- Outer cover for the tilt servo beside a drone's camera.
- Datum: the camera's tilt axis; x to the tail, z up, and distance outboard from the craft's centreline, in mm.
- It closes a cup whose rim lies 21.3 outboard: x −8.3 to 17.95, z −10.3 to 9.3, front corners of radius 8.8.
- The cup has two screw seats at x 8, z ±6.6. Their outer faces are 17.1 outboard, and 1.4 x 4 screws come through from the camera's side, heads at 16.
- The servo, x −4 to 12 and 8.2 thick, ends 26 outboard. It must not creep outward.
- A motor pod, 19.2 across, parks with its upright axis at x 21.5, 37 outboard.
- Exposed to knocks and to view; no set load.
- Quantity: 200,000 a year.

The servo fixes the depth, and the parked motor pod limits the rear corner. I make the cheek a shallow ABS shell with 1.1 mm walls, moulded along the tilt axis, so that bosses, rib and opening all lie in the draw.

It starts at the cup's rim, stands up to 0.2 mm proud of it, and ends 28.5 mm outboard. Its sides step in toward the outer face, which keeps the rear corner about 0.9 mm off the parked pod. A broad bevel runs along the top.

Inside, a 0.6 mm rib reaches down to 0.05 mm from the servo's end and keeps it in its seat without a screw. Two bosses run inward to the cup's screw seats. The screws come from the camera's side, so no head shows outside. The outer face has an oval opening of 3.3 x 6.2 mm that runs into a shallow dish.

The opening reaches up into the bevel, but lies far enough back and down to leave the side wall at the upper front corner 1.2 mm thick. With opening and dish 0.6 mm farther forward and 0.7 mm higher, only 0.3 mm would be left, too thin for knocks.

The outer face and the bevel are in view, so I keep sink marks off them where I can. A rib as thick as the wall would leave one, and at 0.6 mm it is about half the wall. Both bosses are solid, 3.2 to 3.3 mm across, the lower one behind the face and the upper one behind the bevel. The screw's hole allows only a 1.1 mm core pin, which would bend if it ran the 10 mm to the face. The bosses therefore still draw shallow sink marks, and I give face and bevel a matt grain to mask them. Neither surface lies along the draw, so the grain doesn't drag in the mould.

The model, in FreeCAD:

```python
"""Cheek left. The origin is on the tilt axis at the craft's centreline, and outboard is -y."""

import math
import FreeCAD as App
import Part
from FreeCAD import Vector

ARM_WALL = 1.1
DRAFT = 1.0
BORE_DRAFT = 0.6
SMALL_SCREW = 1.4  # tapping screws for plastics
PILOT = {SMALL_SCREW: 1.1}
BOSS = {SMALL_SCREW: 3.1}
SMALL_SCREW_LENGTH = 4
TIP_ROOM = 0.8
POST_FLOOR = 1.1
DRUM_IN, CHEEK_IN, CHEEK_EDGE, CHEEK_OUT, CHEEK_R, CHEEK_FRONT, CHEEK_REAR = 13, 21.3, 25, 28.5, 9.5, -8.5, 18
CHEEK_RECESS, CHEEK_SCOOP = (-3.5, 2.2, 3.3, 6.2), (-2.0, 0.9, 5.4, 0.9)  # the oval: x, z, width, height; the dish round it: x, z, width, depth
DRUM_SCREWS, DRUM_SEAT = [(8, 6.6), (8, -6.6)], 16
SERVO = (-4, 12, 8.2, 13)


def slope(degrees):
    return math.tan(math.radians(degrees))


def outline(corners, z=0.0, inset=0.0):
    """A closed wire through anticlockwise convex corners (x, y, radius), moved inward by inset."""
    points, bends = [Vector(c[0], c[1], z) for c in corners], []
    for k, corner in enumerate(corners):
        a = (points[k] - points[k - 1]).normalize()
        b = (points[(k + 1) % len(points)] - points[k]).normalize()
        turn = math.atan2(a.cross(b).z, a.dot(b))
        inward = Vector(-a.y - b.y, a.x + b.x, 0).normalize()
        tip = points[k] + inward * (inset / math.cos(turn / 2))
        radius = max(corner[2] - inset, 0.2) if corner[2] else 0
        reach = radius * math.tan(turn / 2)
        bends.append((tip - a * reach, tip + inward * (radius / math.cos(turn / 2) - radius), tip + b * reach))
    edges = []
    for last, bend in zip(bends[-1:] + bends, bends):
        if (bend[0] - last[2]).Length > 1e-4:
            edges.append(Part.LineSegment(last[2], bend[0]).toShape())
        if (bend[2] - bend[0]).Length > 1e-4:
            edges.append(Part.Arc(*bend).toShape())
    return Part.Wire(edges)


def rect(x0, x1, y0, y1, radius=0.0):
    return [(x0, y0, radius), (x1, y0, radius), (x1, y1, radius), (x0, y1, radius)]


def around(x, y, wide, high, radius=0.0):
    return rect(x - wide / 2, x + wide / 2, y - high / 2, y + high / 2, radius)


def block(corners, z0, z1):
    """A prism with that outline at z0, which narrows toward z1 by its draft."""
    return Part.makeLoft([outline(corners, z0), outline(corners, z1, abs(z1 - z0) * slope(DRAFT))], True, True)


def peg(x, y, d, z0, z1):
    """A pin or bore of diameter d at z0, which narrows toward z1 by its draft."""
    high = abs(z1 - z0)
    return Part.makeCone(d / 2, d / 2 - high * slope(BORE_DRAFT), high, Vector(x, y, z0), Vector(0, 0, z1 - z0))


def pilot(x, y, size, z0, z1):
    """A tapping screw's cored hole from its mouth at z0 up to z1, with a lead-in."""
    r = PILOT[size] / 2
    lead_in = Part.makeCone(r + 0.2, r + 0.03, 0.25, Vector(x, y, z0))
    core = Part.makeCone(r + 0.03, r - 0.02, z1 - z0 - 0.25, Vector(x, y, z0 + 0.25))
    return lead_in.fuse(core)


CHEEK = [(CHEEK_FRONT, -CHEEK_R - 1, CHEEK_R - 0.5), (CHEEK_REAR, -CHEEK_R - 1, 2), (CHEEK_REAR, CHEEK_R, 3), (CHEEK_FRONT, CHEEK_R, CHEEK_R - 0.5)]


def cheek_body(depth=0.0):
    """The left cheek: a rim, a broad bevel along its top, and a flat outer face. Bevel and face have a matt grain, which masks the bosses' sink marks."""
    edge = [(-8.3, -10.4, 8.5), (17.7, -10.4, 2), (17.7, 7.6, 3), (-8.3, 7.6, 8)]
    face = [(-7.4, -10.2, 7), (15.4, -10.2, 2), (15.4, 2.7, 3), (-7.4, 2.7, 3.5)]
    levels = [(CHEEK, CHEEK_IN, depth), (edge, CHEEK_EDGE - 0.4 * depth, 1.03 * depth), (face, CHEEK_OUT - depth, 1.06 * depth)]
    return Part.makeLoft([outline(*level) for level in levels], True, True)


def cheek_scoop(depth=0.0):
    """The dish behind the oval, or what backs it."""
    x, z, wide, deep = CHEEK_SCOOP
    return Part.makeCone(wide / 2 - 2 + depth / 2, wide / 2 + 2 * depth, deep + depth, Vector(x, z, CHEEK_OUT - deep - depth))


def make_cheek_left():
    # Drawn lying down, with z outboard, and stood up at the end
    room = cheek_body(ARM_WALL)
    room = room.cut([peg(x, z, BOSS[SMALL_SCREW] + 0.2, CHEEK_OUT, CHEEK_IN - 1) for x, z in DRUM_SCREWS])
    # A rib keeps the servo in. It is half as thick as the wall, so that the face doesn't sink
    room = room.cut(block(rect(2, SERVO[1] - 1, -1.25, -0.65), CHEEK_OUT, DRUM_IN + SERVO[3] + 0.05))
    room = room.cut(cheek_scoop(ARM_WALL))

    cheek = cheek_body().cut(room)
    cheek = cheek.fuse([peg(x, z, BOSS[SMALL_SCREW], CHEEK_IN + 0.5, DRUM_SEAT + POST_FLOOR) for x, z in DRUM_SCREWS]).removeSplitter()
    cheek = cheek.cut([pilot(x, z, SMALL_SCREW, DRUM_SEAT + POST_FLOOR, DRUM_SEAT + SMALL_SCREW_LENGTH + TIP_ROOM) for x, z in DRUM_SCREWS])
    cheek = cheek.cut([block(around(*CHEEK_RECESS, CHEEK_RECESS[2] / 2 - 0.1), CHEEK_OUT + 1, CHEEK_IN + 1), cheek_scoop()])
    return cheek.rotated(Vector(0, 0, 0), Vector(1, 0, 0), 90)


result = make_cheek_left()
Part.show(result)
```
